Rain must not enter where a robot's rear lid closes against an upright steel lip. The lid is a thin formed shell, so the seal there needs a firm backing inside it.

Datum: the steel shelf at the lip's foot, on the centre line.

- Lip: 60 high, reaching 360 to each side; its sealing face is vertical.
- Seal: sponge, 25 wide and 10 thick, following the lid's inside over the top and down both sides. It sticks to this part's rear face and is squeezed to 7.4 between that face and the lip.
- Lid, ABS, at that rear face: flat inside at 66.8 up, 371 to each side at the bottom, 366 near the top, with rounded corners. For each mm toward the front it rises 0.34 and widens 0.49 to each side.
- A second seal lies on a ledge beside the lip, its top 7.4 up.
- 20 a year.

What the seal needs is a flat upright face in the shape of the lid. A bow routed from 6 mm ABS gives it, and glues into a lid of the same material. A laser would melt the edge and give off hydrogen cyanide.

The lid is lowest at the bow's rear face, so I take the outline there, 0.1 mm inside the shell for glue. Further forward the lid only rises and widens, and the square-cut edge cannot foul it. By the bow's front face the gap has opened to about 2.2 mm at the top and 3 mm at the legs, so the glue must be one that fills gaps, such as a methacrylate for ABS, and not a thin solvent cement.

The seal's band comes down to about 40 mm above the shelf across the top, and in to about 343 mm at the sides. I set the opening's edges just past that, at 35 up and 340 out, so the sponge is backed over its whole width. This leaves a top bar about 32 mm high and legs about 31 mm wide, joined by 20 mm radii. The feet stop at 7.4, on top of the second seal.

The part in FreeCAD (millimetres):

```python
"""Tail rib. Glued in the rear lid; it backs the tail seal against the tail's lip.
Drawn flat: x runs across the robot and y up, with the shelf at y = 735; the rear face, which carries the seal, is at z = 6."""

import math
import FreeCAD as App
import Part
from FreeCAD import Vector

SHEET = 3
TAIL_TOP = 735
BELT_LINE = 735
HOOD_END = 682
SKIN_T = 3
SPONGE_W, SPONGE_T, SPONGE_SQUEEZE = 25, 10, 2.6  # sealing strip under the lids' edges
RIB_T = 6


def sin(degrees):
    return math.sin(math.radians(degrees))


def cos(degrees):
    return math.cos(math.radians(degrees))


HOOD_R = 30
REAR_AT, REAR_NORMAL = Vector(HOOD_END, 0, 800), Vector(sin(19), 0, cos(19))  # rear slope
CORNER_AT, CORNER_NORMAL = Vector(HOOD_END, 368, BELT_LINE), Vector(0.44, 0.9, 0.07).normalize()


def tail_seal_back():
    """The x and z of the faces that the tail seal sticks on."""
    return LIP_X - SHEET + SPONGE_SQUEEZE - SPONGE_T, TAIL_TOP - SPONGE_SQUEEZE + SPONGE_T


LIP_TOP = 795
LIP_Y = 360
LIP_X = HOOD_END - 4

x, z = tail_seal_back()

# The blend between rear slope and corner is a cylinder; the rib's plane cuts it in an ellipse
r = HOOD_R - (SKIN_T + 0.1)
axis = CORNER_NORMAL.cross(REAR_NORMAL).normalize()
center_z = REAR_AT.z - (HOOD_R + REAR_NORMAL.x * (x - REAR_AT.x)) / REAR_NORMAL.z
center_y = CORNER_AT.y - (
    HOOD_R + CORNER_NORMAL.x * (x - CORNER_AT.x) + CORNER_NORMAL.z * (center_z - CORNER_AT.z)
) / CORNER_NORMAL.y
center = Vector(center_y, center_z, 0)


def tangent_point(normal):
    """Where the blend meets the flat with this normal, in the rib's own x and y."""
    d = (normal - axis * (normal.x / axis.x)) * r
    return center + Vector(d.y, d.z, 0)


along = Vector(axis.y, axis.z, 0).normalize()
across = Vector(-along.y, along.x, 0)
ellipse = Part.Ellipse(center + along * (r / abs(axis.x)), center + across * r, center)
side = tangent_point(CORNER_NORMAL)
top = tangent_point(REAR_NORMAL)
blend = Part.ArcOfEllipse(ellipse, ellipse.parameter(side), ellipse.parameter(top))

# Right half of the rib, from the middle of the opening round to the middle of the top
inner_x, inner_y, inner_r = LIP_Y - 20, LIP_TOP - SPONGE_W, 20
p0 = Vector(0, inner_y, 0)
p1 = Vector(inner_x - inner_r, inner_y, 0)
p2 = Vector(inner_x - inner_r + inner_r * cos(45), inner_y - inner_r + inner_r * sin(45), 0)
p3 = Vector(inner_x, inner_y - inner_r, 0)
p4 = Vector(inner_x, z, 0)
p5 = Vector(side.x + (side.y - z) * CORNER_NORMAL.z / CORNER_NORMAL.y, z, 0)
p6 = Vector(0, top.y, 0)
profile = Part.Wire([
    Part.LineSegment(p0, p1).toShape(),
    Part.Arc(p1, p2, p3).toShape(),
    Part.LineSegment(p3, p4).toShape(),
    Part.LineSegment(p4, p5).toShape(),
    Part.LineSegment(p5, side).toShape(),
    blend.toShape(),
    Part.LineSegment(top, p6).toShape(),
    Part.LineSegment(p6, p0).toShape(),
])
half = Part.Face(profile).extrude(Vector(0, 0, RIB_T))

result = half.fuse(half.mirror(Vector(0, 0, 0), Vector(1, 0, 0))).removeSplitter()
Part.show(result)
```
